Lightly oiled brass bushes, 6.98 mm across, leave a drilling unit in a touching row along a straight guide wall, in a channel 7.2 mm wide, at up to 50 mm/s, and a plunger in that wall must press on the last one with about 7 N so that the row does not coast. Measured back from the wall's face, the plunger's bore is reamed 5 mm for 3.55 mm, then 6 mm wide to a depth of 8.49 mm, and a spring of 4 mm outside diameter, 12 mm free length and 2.1 N/mm rests on a fixed seat at 16.5 mm. With no bush there, the plunger may stand out by 0.5 mm at most; 12 are made a year.

The spring sets the length. To give about 7 N it is pressed 3.5 mm, to 8.5 mm, so a pin whose tip is level with the wall is 16.5 - 8.5 = 8 mm long.

The stepped bore suggests a headed pin. The 4.96 mm stem slides in the reamed bore, and the 5.9 mm head runs free behind it and carries the spring. The stem is 4 mm long in a 3.55 mm bore, so the shoulder stops the pin once it stands out 0.45 mm. The pin presses the bushes 0.22 mm off its wall, against the far one, and between two of them the flat tip could sink about 0.25 mm more. That makes 0.47 mm, so there the shoulder holds it for about 0.1 mm of the row's travel, which does no harm. On the last bush, where the row stops, it rests on brass and still presses with 6.9 N.

Chamfers of 0.3 mm at the tip and the back of the head remove the sharp edges. It is turned from 42CrMo4 as sold and parted off; against oiled brass it needs no hardening. Tumbling and blackening finish it.

The part in build123d (millimetres):

```python
"""Drag pin."""

from build123d import *

RING_CHAMFER = 0.3
SLIP = 0.04  # play of a located piece, taken off the male part
RUN = 0.1  # play of the head in its bore, taken off the head
DRAG_PIN_D = 5
DRAG_PIN_L = 8
DRAG_HEAD_D = 6
DRAG_HEAD_L = 4


def half_section(points):
    """The sketch of a turned piece, from (radius, z) corners."""
    with BuildSketch(Plane.XZ, mode=Mode.PRIVATE) as sketch:
        with BuildLine():
            Polyline(*points, close=True)
        make_face()
    return sketch.sketch


def drag_pin_profile():
    """From the back of its head to its flat face."""
    head, tip, edge = (DRAG_HEAD_D - RUN) / 2, (DRAG_PIN_D - SLIP) / 2, RING_CHAMFER
    return [(head - edge, 0), (head, edge), (head, DRAG_HEAD_L), (tip, DRAG_HEAD_L), (tip, DRAG_PIN_L - edge), (tip - edge, DRAG_PIN_L)]


with BuildPart() as p:
    revolve(half_section([(0, 0), *drag_pin_profile(), (0, DRAG_PIN_L)]), Axis.Z)

result = p.part
```
